A hinged lid covers the top of a robotic mower, outdoors in sun and rain, while the stop and start buttons below it must work with the lid shut. From the hinge axis, it turns on two 3 mm pins, 16 mm long and grooved at the middle, where their ridges are 3.2 mm across, at 55 mm to each side, each held in a pair of forks with 5 mm between them; it lies in a recess that runs from 15 mm ahead to 472 mm behind and is about 322 mm wide, and it opens to 111 degrees. The buttons lie 324 to 411 mm behind the axis, up to 35 mm to each side and 41 mm above it, a 58 mm knob is centred 260 mm behind, and two 8 × 3 mm magnets in the body, 456 mm behind and 19 mm to each side with tops 3 mm above the axis, are to hold it shut with about 20 N. Yearly need: 30,000.

The buttons settle the main feature: an opening from about 208 to 426 mm behind the hinge, which also frees the knob. Both buttons reach up through it, so a hand can press the stop with the lid shut.

ASA keeps its colour and toughness outdoors. Injection moulding gives the curved skin in one piece, 2.8 mm thick, with a gap to the recess of about 1.2 mm where its edge is lowest and 1.6 mm where it is highest.

Each pin is pressed into a knuckle 4.2 mm wide, which fits the 5 mm between the forks. The knuckle's bore is open below by about 2.5 mm. The 3 mm pin can't fall out, but a fixed round core can't get out either: the legs beside the opening, about 2 mm thick and 2 mm long, would have to spring 0.22 mm each way, which ASA won't bear. The mould needs a small slide along the pin's axis to form the bore.

At the free end two feet rest on the body and hold magnets opposite those below. They stop 0.3 mm apart, so the feet and not the brittle magnets take the blow of closing. A bar joins the feet.

Shallow seams, 1 mm wide, divide the surface into panels.

The model, in build123d:

```python
"""Lid, drawn shut. x runs forward, y to the left and z up; the hinge axis lies at x = 130, z = 200, not at the origin."""

import functools
import math
from build123d import *

LID_ROWS = [
    (0, [(155, 0, 185), (155, 30, 185), (154, 59, 185), (151, 79, 186), (147, 97, 186), (146, 127, 179)]),
    (7, [(129, 0, 215), (128, 31, 215), (126, 57, 215), (123, 75, 215), (118, 90, 214), (120, 124, 192)]),
    (4, [(118, 0, 221), (117, 31, 221), (115, 57, 221), (110, 80, 221), (105, 92, 219), (104, 125, 198)]),
    (4, [(108, 0, 221), (107, 31, 221), (104, 70, 220), (99, 81, 224), (95, 93, 222), (94, 126, 201)]),
    (0, [(47, 0, 236), (47, 30, 236), (47, 73, 234), (46, 84, 239), (46, 96, 236), (46, 131, 213)]),
    (0, [(33, 0, 239), (33, 30, 239), (33, 62, 237), (32, 75, 242), (32, 97, 239), (32, 133, 215)]),
    (0, [(-23, 0, 243), (-23, 30, 243), (-23, 62, 241), (-23, 76, 248), (-23, 100, 245), (-23, 138, 223)]),
    (0, [(-83, 0, 243), (-83, 30, 243), (-83, 63, 241), (-83, 79, 250), (-83, 106, 247), (-83, 147, 225)]),
    (0, [(-116, 0, 240), (-116, 30, 240), (-116, 65, 238), (-116, 81, 249), (-116, 113, 246), (-116, 153, 223)]),
    (0, [(-142, 0, 236), (-142, 30, 236), (-142, 66, 234), (-142, 81, 247), (-142, 133, 242), (-142, 170, 206)]),
    (0, [(-194, 0, 230), (-194, 31, 230), (-194, 66, 228), (-194, 81, 243), (-194, 131, 239), (-194, 167, 202)]),
    (0, [(-254, 0, 219), (-254, 31, 219), (-254, 62, 218), (-255, 77, 234), (-256, 117, 230), (-257, 154, 200)]),
    (6, [(-298, 0, 210), (-297, 29, 210), (-289, 55, 211), (-293, 71, 226), (-296, 99, 222), (-308, 135, 194)]),
    (6, [(-313, 0, 221), (-312, 29, 221), (-307, 54, 222), (-308, 67, 222), (-311, 89, 219), (-327, 124, 191)]),
    (6, [(-332, 0, 216), (-331, 29, 216), (-328, 50, 216), (-325, 64, 216), (-322, 81, 215), (-341, 112, 189)]),
    (0, [(-364, 0, 196), (-363, 29, 196), (-360, 52, 195), (-357, 70, 195), (-353, 89, 192), (-355, 107, 182)]),
]
LID_CREASES = [0, 0, 5, 5, 6, 0]  # along the lid: foot and head of the trough's side, edge of the chamfer
LID_EDGE = [(145, 0), (143, 51), (140, 90), (120, 108), (67, 111), (-4, 115), (-64, 124), (-105, 130), (-122, 134), (-126, 153), (-134, 162), (-186, 155), (-248, 141), (-300, 119),
            (-331, 88), (-340, 44), (-342, 0)]
LID_WINDOW = [(-78, 0, 300), (-82, 63, 18), (-190, 66, 600), (-288, 56, 24), (-296, 0, 150)]
FRONT_SEAM = [(102, 0, 400), (97, 76, 10), (47, 76, 12), (24, 59, 20), (-105, 59, 0)]
SIDE_SEAM = [(-140, 45, 0), (-140, 83, 10), (-170, 112, 14), (-235, 107, 150), (-273, 97, 10), (-276, 45, 0)]
SEAM_W, SEAM_DEPTH = 1, 0.5
LID_WALL = 2.8
CATCH_X, CATCH_Y, CATCH_Z = -326, 19, 203
HINGE_X, HINGE_Y, HINGE_Z = 130, 55, 200
PIN_D = 3
KNUCKLE_W = 4.2
DRAFT = 1


def whole(half):
    """A left half, from the front back, with its mirror image."""
    return [*half, *((p[0], -p[1], *p[2:]) for p in reversed(half) if p[1])]


def oblong(x0, x1, half, r=0, y=0):
    return [(x1, y + half, r), (x0, y + half, r), (x0, y - half, r), (x1, y - half, r)]


def outline(corners, inset=0, z=0):
    """A polygon of corners (x, y, radius), rounded, and set in by inset."""
    points = [Vector(x, y, z) for x, y, _ in corners]
    sense = math.copysign(1, sum(a.cross(b).Z for a, b in zip(points, points[1:] + points[:1])))
    bends = []
    for k, point in enumerate(points):
        a, b = (point - points[k - 1]).normalized(), (points[(k + 1) % len(points)] - point).normalized()
        turn = math.atan2(a.cross(b).Z, a.dot(b)) * sense
        inward = Vector(0, 0, sense).cross(a + b).normalized()
        point += inward * (inset / math.cos(turn / 2))
        r = max(corners[k][2] - math.copysign(1, turn) * inset, 0.3) if corners[k][2] else 0
        reach, sag = r * abs(math.tan(turn / 2)), math.copysign(r / math.cos(turn / 2) - r, turn)
        bends.append([point - a * reach, point + inward * sag, point + b * reach] if r else [point])
    edges = []
    for bend, following in zip(bends, bends[1:] + bends[:1]):
        edges += [Edge.make_three_point_arc(*bend)] if len(bend) > 1 else []
        edges.append(Edge.make_line(bend[-1], following[0]))
    return Wire(edges)


def stack(corners, *levels):
    """A solid through the outline at levels of (z, inset)."""
    solid = Solid.make_loft([outline(corners, inset, z) for z, inset in levels], ruled=True)
    return Solid(Shell([Face(Wire.make_polygon([e @ 0 for e in f.outer_wire().order_edges()])) if f.geom_type == GeomType.BSPLINE and f.is_planar else f for f in solid.faces()]))


def lean(height, draft=DRAFT):
    return abs(height) * math.tan(math.radians(draft))


def drafted(corners, z0, z1, inset=0, draft=DRAFT):
    """The outline at z0, narrowing toward z1."""
    return stack(corners, (z0, inset), (z1, inset + lean(z1 - z0, draft)))


def section(*points):
    """A half section of points (r, z) or (r, z, radius), to be revolved about z."""
    return Plane.XZ * Face(outline([(*p, 0)[:3] for p in points]))


def turned(*points):
    return Solid.revolve(section(*points), 360, Axis.Z)


def both_sides(x, y):
    return [(x, -y), (x, y)]


def flipped(point):
    return Vector(point.X, -point.Y, point.Z)


def flowing(points, creases=None, start=False, end=False):
    """A fair line near the points, with a rounded crease where one has a radius. start, end: it runs on there into its mirror image."""
    line = []
    for k, (point, r) in enumerate(zip(points, creases or [0] * len(points))):
        flank = [point + (points[j] - point) * min(r / (points[j] - point).length, 0.34) for j in (k - 1, k + 1) if r]
        line += [flank[0], point, flank[1]] if r else [point]
    for _ in range(2):
        head = (flipped(line[1]) + line[0] * 6 + line[1]) / 8 if start else line[0]
        tail = (flipped(line[-2]) + line[-1] * 6 + line[-2]) / 8 if end else line[-1]
        kept = [*((a + b * 6 + c) / 8 for a, b, c in zip(line, line[1:], line[2:])), tail]
        line = [head, *(p for a, b, c in zip(line, line[1:], kept) for p in ((a + b) / 2, c))]
    return line


def net(rows, creases=None, **ends):
    """The close net of points on a skin."""
    columns = [flowing([Vector(p) for p in column], [r for r, _ in rows]) for column in zip(*(points for _, points in rows))]
    return [flowing(row, creases, **ends) for row in zip(*columns)]


def skin(rows, depth=0):
    """The face through a net, or depth behind it."""
    def behind(i, j):
        row, point = rows[i], rows[i][j]
        before, after = (row[k] if 0 <= k < len(row) else flipped(row[2 * j - k]) if abs(point.Y) < 1e-6 else point for k in (j - 1, j + 1))
        normal = (after - before).cross(rows[min(i + 1, len(rows) - 1)][j] - rows[max(i - 1, 0)][j]).normalized()
        return point - Vector(normal.X * (j > 0 or not point.Y), normal.Y, normal.Z * (0 < i < len(rows) - 1)) * depth  # flat borders stay flat
    points = [[behind(i, j) for j in range(len(rows[0]))] for i in range(len(rows))] if depth else rows
    return Face.make_surface_from_array_of_points(points, tol=0.05, min_deg=3, max_deg=3)


def under(face, reach=130):
    """All that lies under a skin and its mirror image."""
    half = Solid.extrude(face, (0, 0, -reach))
    return half.fuse(half.mirror(Plane.XZ))


def lid_outline(gap, z):
    half = flowing([Vector(x, y, z) for x, y in LID_EDGE], start=True, end=True)
    points = half + [flipped(p) for p in half[-2:0:-1]]
    out = [(points[(k + 1) % len(points)] - points[k - 1]).cross(Vector(0, 0, 1)).normalized() for k in range(len(points))]
    moved = [p + n * gap for p, n in zip(points, out)]
    n, step = len(moved), 8
    runs = [[(moved[j % n], (moved[(j + 1) % n] - moved[j - 1]) / 2) for j in range(k, k + step + 1)] for k in range(0, n, step)]
    return Wire([Edge.make_spline([p for p, _ in run], [run[0][1], run[-1][1]], parameters=list(range(step + 1)), scale=False) for run in runs])


@functools.cache
def lid_outside():
    with BuildPart() as outside:
        add(Solid.make_loft([lid_outline(-lean(z - HINGE_Z, 0.3), z) for z in (175, 260)], ruled=True))
        add(under(skin(net(LID_ROWS, LID_CREASES, start=True))), mode=Mode.INTERSECT)
        add(drafted(whole(LID_WINDOW), 260, 170, inset=-0.5), mode=Mode.SUBTRACT)
        floor = under(skin(net(LID_ROWS, LID_CREASES, start=True), SEAM_DEPTH))
        for seam in (whole(FRONT_SEAM), SIDE_SEAM, [(x, -y, r) for x, y, r in SIDE_SEAM]):
            band = Face(outline(seam, -SEAM_W / 2, 200), [outline(seam, SEAM_W / 2, 200)])
            add(Solid.extrude(band, (0, 0, 60)) - floor, mode=Mode.SUBTRACT)
    return outside.part


@functools.cache
def lid_hollow():
    bore = PIN_D - 0.02
    with BuildPart() as knuckle:  # open below, by less than the pin
        with BuildSketch(Plane.XZ):
            Polygon((-3.6, -2), (3.6, -2), (4.2, 25), (-4.2, 25), align=None)
            Circle(bore / 2, mode=Mode.SUBTRACT)
            Rectangle(bore - 0.45, 3, align=(Align.CENTER, Align.MAX), mode=Mode.SUBTRACT)
        extrude(amount=KNUCKLE_W / 2, both=True)
    with BuildPart() as hollow:
        add(under(skin(net(LID_ROWS, LID_CREASES, start=True), LID_WALL)))
        with Locations(*((x, y, HINGE_Z) for x, y in both_sides(HINGE_X, HINGE_Y))):
            add(knuckle.part, mode=Mode.SUBTRACT)
        with Locations(*both_sides(CATCH_X, CATCH_Y)):  # feet that rest on the shell and hold the catch magnets
            add(turned((4.05, CATCH_Z), (5.6, CATCH_Z), (5.9, 230), (3.1, 230), (3.4, CATCH_Z + 3.3), (4.05, CATCH_Z + 3.3)), mode=Mode.SUBTRACT)
        add(drafted(oblong(CATCH_X - 0.7, CATCH_X + 0.7, CATCH_Y - 4.6), CATCH_Z + 5, 230, draft=-0.55), mode=Mode.SUBTRACT)  # the bar between them
    return hollow.part


with BuildPart() as lid:
    add(lid_outside())
    add(lid_hollow(), mode=Mode.SUBTRACT)

result = lid.part
```
